- Fills the gap between a boat's side and the arm that holds its float, and centres the arm on a pipe coming out of the hull.
- Datum: the pipe's axis, with distances from the boat's centre line. The pipe is 33.7 mm across and ends at 318 mm.
- The arm is an oval tube, 76 mm wide and 50 mm high, with a 2.5 mm wall. Its inner end is at 262 mm.
- The hull side is upright at 230 mm up to 39 mm below the axis. From there it rounds inward, through 227 mm at 12 mm below the axis, and from 6 mm above the axis it leans straight in, to 207 mm at 25 mm above.
- A vertical M8 bolt passes through arm and pipe at 292 mm.
- Load: 480 N upward on the arm, at 680 mm.
- Salt spray and sun; 40 a year, one shape for all positions.

One end has to match a curved, leaning hull side and the other an oval bore. At 40 a year that is a shape to print, so it is sintered in PA12, then sealed and painted.

The outer body continues the arm's oval to the hull and is cut to the skin with 0.15 mm of clearance. From its outer end a 56 mm spigot enters the arm with 0.3 mm of play all round, for adhesive. A 34.1 mm bore slides over the pipe, and a 9 mm hole passes the bolt.

The spigot passes the arm's bending to the pipe. At its middle that is 480 N x 390 mm = 187 N m. Carried over the spigot's length alone, the peak pressure on the pipe is 6 x 187,000 / (34 x 56²) = 10.5 MPa, well within what PA12 bears. The thinnest wall, above and below the bore, is about 5 mm.

The model, in build123d:

```python
"""Arm root, as it stands to starboard. The pipe's axis runs along y at x = 0, z = 820; distances from the boat's centre line run towards -y."""

import math
from build123d import *

CLEAR = {3: 3.4, 4: 4.5, 5: 5.5, 6: 6.6, 8: 9}  # clearance holes


def at(x, y, z, way=(0, 0, 1), x_way=None):
    """A place whose z points along way."""
    return Location(Plane((x, y, z), x_way or ((0, 1, 0) if abs(way[0]) > 0.9 else (1, 0, 0)), way))


BOND = 0.15  # clearance to the formed hull side
DECK_Z = 860
BREAK_X, SHEER = 1283, 3.2  # the foredeck rises from here, at this angle
BEAK_X, BEAK_R = 2880, 2500  # and curves down to the beak
OVER = 140  # the lines run this far past the centre plane, where the stem is cut from them
HULL_LINES = [  # x, then half-breadth and height of each line
    # x    deck  rail        knuckle     waist       flank       bulge       bilge       garboard
    (0,    198,  230, 808,   230, 680,   250, 652,   250, 600,   234, 530,   132, 420,   37, 325),
    (500,  198,  230, 808,   230, 675,   250, 648,   250, 595,   232, 520,   142, 408,   59, 325),
    (1000, 198,  230, 808,   230, 662,   246, 636,   247, 585,   230, 508,   160, 398,   87, 325),
    (1290, 198,  230, 808,   231, 650,   235, 626,   238, 575,   224, 498,   168, 392,   101, 325),
    (1700, 202,  245, 786,   244, 672,   205, 640,   211, 570,   206, 482,   165, 388,   102, 325),
    (2100, 190,  240, 827,   241, 742,   160, 690,   168, 600,   178, 480,   142, 386,   81, 325),
    (2600, 152,  205, 880,   207, 822,   92, 755,    104, 630,   134, 490,   96, 388,    33, 325),
    (2900, 130,  167, 889,   169, 832,   52, 778,    66, 640,    102, 500,   62, 392,    -5, 325),
    (3100, 92,   133, 890,   135, 835,   24, 796,    38, 650,    78, 508,    36, 400,    -39, 325),
    (3300, 46,   89, 889,    91, 836,    -5, 810,    8, 655,     52, 516,    6, 414,     -74, 325),
    (3420, 8,    47, 887,    49, 836,    -28, 814,   -14, 655,   28, 520,    -18, 426,   -96, 325),
    (3506, -46,  -7, 886,    -5, 836,    -68, 816,   -40, 655,   3, 522,     -44, 434,   -116, 325)]
HULL_ROUNDS = (12, 30, 16, 40, 90, 70, 90)  # length of the blend at each line
LAP_W = 30
LAP_T = 3
RAIL_H = 15
RAIL_T = 9
ARM_X, ARM_Z = (660, 1230), 820
ARM_W, ARM_H, ARM_WALL = 76, 50, 2.5
ARM_START = 262
ARM_BOLT_Y = 292
CROSS_D = 33.7
SPIGOT, SPIGOT_PLAY = 56, 0.3


def deck_height(x):
    return DECK_Z + max(x - BREAK_X, 0) * math.tan(math.radians(SHEER)) - max(x - BEAK_X, 0) ** 2 / (2 * BEAK_R)


class Skin:
    """The starboard half of a hull, faired through a table of offsets."""

    def __init__(self, lines, rounds, deck):
        self.lines, self.rounds, self.deck = lines, rounds, deck
        rates = [[(v - u) / (b[0] - a[0]) for u, v in zip(a, b)] for a, b in zip(lines, lines[1:])]
        self.slopes = [rates[0], *([2 * p * q / (p + q) if p * q > 0 else 0 for p, q in zip(a, b)] for a, b in zip(rates, rates[1:])), rates[-1]]

    def corners(self, x):
        k = max(0, min(len(self.lines) - 2, sum(row[0] <= x for row in self.lines) - 1))
        h = self.lines[k + 1][0] - self.lines[k][0]
        t = (x - self.lines[k][0]) / h
        r = [(1 + 2 * t) * (1 - t) ** 2 * a + t * (1 - t) ** 2 * h * p + t * t * (3 - 2 * t) * b + t * t * (t - 1) * h * q
             for a, b, p, q in zip(self.lines[k], self.lines[k + 1], self.slopes[k], self.slopes[k + 1])]
        return [Vector(x, OVER, self.deck(x)), Vector(x, -r[1], self.deck(x)), *(Vector(x, -w, z) for w, z in zip(r[2::2], r[3::2]))]

    def line(self, x, inset=0):
        """The section at x from deck to keel, straights and blends in turn, inset square to the skin."""
        here, ahead = self.corners(x), self.corners(x + 0.1)
        spans = [b - a for a, b in zip(here, here[1:])]

        def point(i, t):
            way = spans[i].normalized()
            inward, p = Vector(0, -way.Z, way.Y), here[i] + spans[i] * t
            slope = (ahead[i] + (ahead[i + 1] - ahead[i]) * t - p).dot(inward) / 0.1
            return p + inward * inset * math.hypot(1, slope)

        edges, last = [], point(0, 0)
        for i, blend in enumerate(self.rounds):
            a, b = spans[i], spans[i + 1]
            ta, tb = (1 / math.hypot(s.length / blend, 1 / 0.48) for s in (a, b))
            p, q = point(i, 1 - ta), point(i + 1, tb)
            half = math.atan2(a.cross(b).X, a.dot(b)) / 2
            back, handle = inset * math.tan(half), 4 / 3 * math.cos(half) / (1 + math.cos(half))
            edges += [Edge.make_line(last, p), Edge.make_bezier(p, p + a.normalized() * (a.length * ta - back) * handle, q - b.normalized() * (b.length * tb - back) * handle, q)]
            last = q
        return edges + [Edge.make_line(last, point(len(spans) - 1, 1))]

    def spot(self, x, z, inset=0):
        """The skin's point at x and z, and the outward direction in that section."""
        edge = next(e for e in self.line(x, inset)[1:] if (e @ 1).Z <= z)
        low, high = 0, 1
        for _ in range(24):
            middle = (low + high) / 2
            low, high = (middle, high) if (edge @ middle).Z > z else (low, middle)
        way = edge % low
        return edge @ low, Vector(0, way.Z, -way.Y)

    def place(self, x, z, side):
        """A place on the skin whose z points square out of it."""
        p, out = self.spot(x, z)
        way = (self.spot(x + 1, z)[0] - p).cross(Vector(0, out.Z, -out.Y)).normalized()
        return at(x, -side * p.Y, z, (way.X, -side * way.Y, way.Z))

    def stations(self, start=0, end=None, step=78):
        end = end or self.lines[-1][0]
        count = round((end - start) / step)
        return [start + (end - start) * k / count for k in range(count + 1)]

    def shell(self, wall, stations):
        def section(x):
            outer, inner = self.line(x), self.line(x, wall)
            return Wire([*outer, Edge.make_line(outer[-1] @ 1, inner[-1] @ 1), *inner[::-1], Edge.make_line(inner[0] @ 0, outer[0] @ 0)])
        return Solid.make_loft([section(x) for x in stations])

    def body(self, inset, stations):
        def section(x):
            edges = self.line(x, inset)
            corner = Vector(x, OVER, (edges[-1] @ 1).Z - 10)
            return Wire([*edges, Edge.make_line(edges[-1] @ 1, corner), Edge.make_line(corner, edges[0] @ 0)])
        return Solid.make_loft([section(x) for x in stations])

    def panel(self, x, thickness, inset, low, high):
        """A panel that fits across the inside from x forward, drawn as y, z."""
        with BuildSketch() as whole:
            with BuildLine():
                for aft, fore in zip(self.line(x, inset), self.line(x + thickness, inset)):
                    inner = [max(aft @ t, fore @ t, key=(aft % t).rotate(Axis.X, 90).dot) for t in (0, 0.25, 0.5, 0.75, 1)]
                    p = [(v.Y, v.Z) for v in inner]
                    if aft.geom_type == GeomType.LINE or aft.length - (aft @ 1 - aft @ 0).length < 0.004:
                        Line(p[0], p[4])
                    else:
                        ThreePointArc(*p[:3])
                        ThreePointArc(*p[2:])
                top = min(self.line(station, inset)[0].position_at(0).Z for station in (x, x + thickness))
                Polyline(p[4], (OVER, p[4][1] - 10), (OVER, top))
            make_face()
            with Locations((0, low)):
                Rectangle(400, high - low, align=(Align.MAX, Align.MIN), mode=Mode.INTERSECT)
            mirror(about=Plane.YZ)
        return whole.sketch

    def plan(self, z, end, arcs):
        """The outline at height z from the transom to end, as a chain of arcs."""
        points = [(x, self.spot(x, z)[0].Y) for x in (end * k / (2 * arcs) for k in range(2 * arcs + 1))]
        with BuildSketch() as whole:
            with BuildLine():
                for k in range(0, 2 * arcs, 2):
                    ThreePointArc(*points[k:k + 3])
                Polyline(points[-1], (end, 0), (0, 0), points[0])
            make_face()
            mirror(about=Plane.XZ)
        return whole.sketch

    def rail(self, start, end):
        """A D-section rubber strip bedded on the rail line."""
        def section(x):
            p, out = self.spot(x, self.corners(x)[2].Z)
            up = Vector(0, out.Z, -out.Y) * (RAIL_H / 2)
            return Wire([Edge.make_line(p - up, p + up), Edge.make_three_point_arc(p + up, p + out * RAIL_T, p - up)])
        return Solid.make_loft([section(x) for x in self.stations(start, end, 60)])

    def lap(self, x, z, inset):
        """The section of a half-oval strap inside the skin at height z: its back, and its crown."""
        line = Wire(self.line(x, inset))
        middle = line.param_at_point(self.spot(x, z, inset)[0])
        back = [line @ (middle + LAP_W * k / 8 / line.length) for k in range(-4, 5)]
        inward = (back[-1] - back[0]).normalized().rotate(Axis.X, 90)
        return Edge.make_spline(back), Edge.make_three_point_arc(back[-1], (back[0] + back[-1]) / 2 + inward * LAP_T, back[0])

    def keel(self, x, inset):
        """Where the section crosses the centre plane, and the point half a strap's width up the skin from there."""
        line, low, high = Wire(self.line(x, inset)[1:]), 0, 1
        for _ in range(24):
            middle = (low + high) / 2
            low, high = (middle, high) if (line @ middle).Y < 0 else (low, middle)
        return Vector(x, 0, (line @ low).Z), line @ (low - LAP_W / 2 / line.length)


HULL = Skin(HULL_LINES, HULL_ROUNDS, deck_height)


def oval(inset=0):
    with BuildSketch() as sketch:
        Ellipse(ARM_W / 2 - inset, ARM_H / 2 - inset)
    return sketch.sketch


ROOT_PLANE = Plane((0, -ARM_START, ARM_Z), (1, 0, 0), (0, -1, 0))

with BuildPart() as root:
    extrude(ROOT_PLANE * oval(), -70)
    add(HULL.body(-BOND, (ARM_X[0] - 60, ARM_X[0] + 60)).translate((-ARM_X[0], 0, 0)), mode=Mode.SUBTRACT)
    extrude(ROOT_PLANE * oval(ARM_WALL + SPIGOT_PLAY), SPIGOT)
    chamfer(root.faces().sort_by(Axis.Y)[0].edges(), 0.6)
    with BuildSketch(ROOT_PLANE):
        Circle(CROSS_D / 2 + 0.2)
    extrude(amount=100, both=True, mode=Mode.SUBTRACT)
    with Locations((0, -ARM_BOLT_Y, ARM_Z)):
        Cylinder(CLEAR[8] / 2, 2 * ARM_H, mode=Mode.SUBTRACT)

result = root.part
```
